A pilot's camera has to sit in the nose of a small racing craft and be tilted by hand from level to 30° up, staying where it is put. Datum: the top face of the base plate, directly below the tilt axis.

The axis is 5 mm up. The camera is 26 mm wide, weighs 12 g, has an M2 thread 4 mm deep in each side on the axis, and reaches 11 mm behind it when tilted. The plate is open from 10.5 mm behind the axis forwards. Behind that it has two 2.3 mm pilot holes, 18.5 mm back and 7.5 mm either side of centre. A cover leaves 10 mm of height, and 31 mm between its walls at the nose. Expect crashes. Yearly need: 400.

Friction can hold 12 g, so the bracket is a bar with two cheeks, and the M2 screws draw the cheeks against the camera's sides. They must give a little for that: 2 mm of PA12 does, and it takes knocks. At 400 a year it is sintered, without tooling.

The cheeks stand 26 mm apart, the camera's own width. That makes 30 mm overall, 0.5 mm clear of the cover's wall on each side. They are 9.5 mm high under the 10 mm roof. Their 2.2 mm holes are countersunk, so an M2 x 5 screw sits flush and enters the camera by 3 mm.

The bar is 9 mm wide and 2.5 mm thick, with 3.4 mm holes over the pilots. Its front edge is 14 mm behind the axis, so the tilted camera passes it by 3 mm.

CAD program (CadQuery, mm):

```python
"""Camera bracket. A bar on the plate, and two cheeks that the pivot screws draw against the camera.

x counts forward from the craft's middle, z up from the underside of the 10 mm base plate.
The brief's datum lies at x = 89, y = 0, z = 10.
"""

import cadquery as cq

SHEET = 10
GAP = 3
COVER_Z = SHEET + GAP
DECK_Z = COVER_Z + SHEET
M3_CLEAR = 3.4
NOSE_X = 115
BRACKET_SCREWS = [(70.5, -7.5), (70.5, 7.5)]
PIVOT_X = 89
PIVOT_Z = 15
CAMERA_W = 26
CHEEK_T, CHEEK_H = 2, 9.5
BRACKET_X, BRACKET_BAR, BRACKET_T = 66, 9, 2.5  # under the cover

top = SHEET + CHEEK_H
side = CAMERA_W / 2 + CHEEK_T

bracket = (
    cq.Workplane("XZ")
    .polyline([(BRACKET_X, SHEET), (PIVOT_X + 4.5, SHEET), (PIVOT_X + 4.5, top),
               (BRACKET_X + 6, top), (BRACKET_X, SHEET + BRACKET_T)])
    .close()
    .extrude(side, both=True)
    .edges(cq.selectors.NearestToPointSelector((BRACKET_X + 6, 0, top))).fillet(3)
    .edges("|Y and >X").fillet(4)
    .faces("<Y or >Y").edges().fillet(0.5)
)

# room for the camera between the cheeks, and for the cover above the bar
room = (
    cq.Workplane("XZ")
    .polyline([(BRACKET_X - 1, SHEET + BRACKET_T), (BRACKET_X + BRACKET_BAR, SHEET + BRACKET_T),
               (BRACKET_X + BRACKET_BAR, 0), (NOSE_X, 0), (NOSE_X, DECK_Z), (BRACKET_X - 1, DECK_Z)])
    .close()
    .extrude(CAMERA_W / 2, both=True)
)
bracket = bracket.cut(room)

# screws through the bar
bracket = (
    bracket.copyWorkplane(cq.Workplane("XY", origin=(0, 0, SHEET + BRACKET_T)))
    .pushPoints(BRACKET_SCREWS)
    .hole(M3_CLEAR)
)

# countersunk pivot screws, one from each side
for plane, y in (("XZ", -side), ("ZX", side)):
    bracket = (
        bracket.copyWorkplane(cq.Workplane(plane, origin=(PIVOT_X, y, PIVOT_Z)))
        .pushPoints([(0, 0)])
        .cskHole(2.2, 4.5, 90, depth=CHEEK_T)
    )

result = bracket
```
